- Holds the top of a glass column and its lid, and lets in the liquid that drives the piston. Design pressure 8 bar.
- Heights from the underside; angles from the right, carrier at 90°.
- Glass: 160 mm outside, in a 162.7 mm plastic ring, ends at 20 mm. A 143 × 5 O-ring on it needs a 4 mm gap.
- Six tie rods below, radius 104 mm from 0°: M6 cap screws, 2.45 kN each.
- Bracket below: two M8, 30 mm either side, 103 mm back.
- Lid: seats at 45 mm; spigot 141.2 × 6 mm in a 3 mm O-ring; four M8, radius 80.5 mm from 39°, reaching 13 mm down, 3.5 kN each.
- The piston's 140 mm seal passes freely.
- Inlet fitting at 270°, height 11 mm: M12 × 1, 14 mm long, O-ring 12 × 1.5. Liquid enters above the glass.
- Accessories: two M10, radius 104 mm, 45° and 225°.
- A handle passes 129 mm behind the axis.
- Salt, caustic, ethanol.
- 100 a year.

The inlet sits at 11 mm, beside the glass, but its liquid must come out above it. So a 3.5 mm duct starts in the mouth at 37 mm and falls at 40° to the port. It can be drilled through the open mouth. It would break out at the foot of the collar, so a conical plinth, 6 mm high, covers it there.

The rest is turned from a 316L ring and electropolished against salt and caustic. A 163 mm recess, 24 mm deep, takes the glass and leaves the 4 mm gap for its O-ring. The mouth is 141.6 mm, so the piston's seal hangs free in it.

The lid's O-ring lies in a step of 149.4 × 2.4 mm, which squeezes its 3 mm cord by 20%. The lid's threads are 15 mm deep for screws that reach 13 mm. The 177 mm collar leaves 4 mm of steel outside the screws.

The inlet port ends at radius 88 mm, 6.5 mm short of the glass recess. A flat of 20 mm is milled round it for the fitting to seat on.

The part in OpenSCAD (millimetres):

```openscad
// Upper flange.

$fn = 96;

FLANGE_D = 235;
FLANGE_T = 22;
EDGE = 0.5;
RECESS_D = 163;
UPPER_SEAT = 24;
GAP = 2.4;
ROD_N = 6;
ROD_R = 104;
SINK_D = 11;
SINK_H = 6.2;
SPARE_ANGLES = [45, 225];  // spare M10 holes for accessories
BOLT_X = 30;
BOLT_Y = 103;
COLLAR_D = 177;
COLLAR_H = 45;
NECK_D = 172;
NECK_H = 31;
PLINTH_D = 192;  // covers the hydraulic duct
PLINTH_H = 6;
TOP_SCREW_R = 80.5;
TOP_SCREW_N = 4;
TOP_SCREW_ANGLE = 39;
MOUTH_D = 141.6;
MOUTH_LEAD = 0.8;
TOP_SEAT_D = 149.4;
COLLAR_TAP = 15;
COLLAR_DRILL = 17;
PORT_D = 12;
PORT_PITCH = 1;
PORT_SEAT_D = 15.5;
PORT_SEAT_H = 1.2;
SPOT_D = 20;
INLET_FLOOR = 88;
INLET_TAP = 16;
DUCT_D = 3.5;
DUCT_Z = 37;
DUCT_ANGLE = 40;
DUCT_L = 35;
SPOT_R = FLANGE_D / 2 - EDGE;
eps = 0.01;

// A hole of diameter d going down from z = 0, open at the top.
module hole(d, depth) {
    translate([0, 0, -depth])
        cylinder(d = d, h = depth + eps);
}

module counterbore(d, sink_d, sink_h, depth) {
    hole(d, depth);
    hole(sink_d, sink_h);
}

module body() {
    rotate_extrude($fn = 360)
        polygon([
            // outside, going up
            [RECESS_D / 2 + EDGE, 0],
            [FLANGE_D / 2 - EDGE, 0],
            [FLANGE_D / 2, EDGE],
            [FLANGE_D / 2, FLANGE_T - EDGE],
            [FLANGE_D / 2 - EDGE, FLANGE_T],
            [PLINTH_D / 2, FLANGE_T],
            [PLINTH_D / 2 - PLINTH_H, FLANGE_T + PLINTH_H],
            [NECK_D / 2, FLANGE_T + PLINTH_H],
            [NECK_D / 2, NECK_H],
            [COLLAR_D / 2, NECK_H],
            [COLLAR_D / 2, COLLAR_H - EDGE],
            [COLLAR_D / 2 - EDGE, COLLAR_H],
            // inside, going down
            [TOP_SEAT_D / 2, COLLAR_H],
            [TOP_SEAT_D / 2, COLLAR_H - GAP],
            [MOUTH_D / 2 + MOUTH_LEAD, COLLAR_H - GAP],
            [MOUTH_D / 2, COLLAR_H - GAP - MOUTH_LEAD],
            [MOUTH_D / 2, UPPER_SEAT + EDGE],
            [MOUTH_D / 2 + EDGE, UPPER_SEAT],
            [RECESS_D / 2, UPPER_SEAT],
            [RECESS_D / 2, EDGE]
        ]);
}

module inlet() {
    translate([0, -SPOT_R, FLANGE_T / 2])
        rotate([90, 0, 0]) {
            cylinder(d = SPOT_D, h = 1);
            hole(PORT_SEAT_D, PORT_SEAT_H);
            counterbore(PORT_D - PORT_PITCH, PORT_D, INLET_TAP, SPOT_R - INLET_FLOOR);
        }
}

module duct() {
    translate([0, -MOUTH_D / 2, DUCT_Z])
        rotate([90 + DUCT_ANGLE, 0, 0])
            translate([0, 0, -3])
                cylinder(d = DUCT_D, h = DUCT_L + 3);  // opens above the glass
}

difference() {
    body();

    for (k = [0 : ROD_N - 1])
        rotate([0, 0, 360 * k / ROD_N])
            translate([ROD_R, 0, FLANGE_T])
                counterbore(6.6, SINK_D, SINK_H, FLANGE_T + eps);

    for (x = [-BOLT_X, BOLT_X])
        translate([x, BOLT_Y, FLANGE_T])
            hole(8, FLANGE_T + eps);  // M8

    for (a = SPARE_ANGLES)
        rotate([0, 0, a])
            translate([ROD_R, 0, FLANGE_T])
                hole(10, FLANGE_T + eps);  // M10

    for (k = [0 : TOP_SCREW_N - 1])
        rotate([0, 0, TOP_SCREW_ANGLE + 360 * k / TOP_SCREW_N])
            translate([TOP_SCREW_R, 0, COLLAR_H])
                counterbore(6.8, 8, COLLAR_TAP, COLLAR_DRILL);  // M8

    inlet();
    duct();
}
```
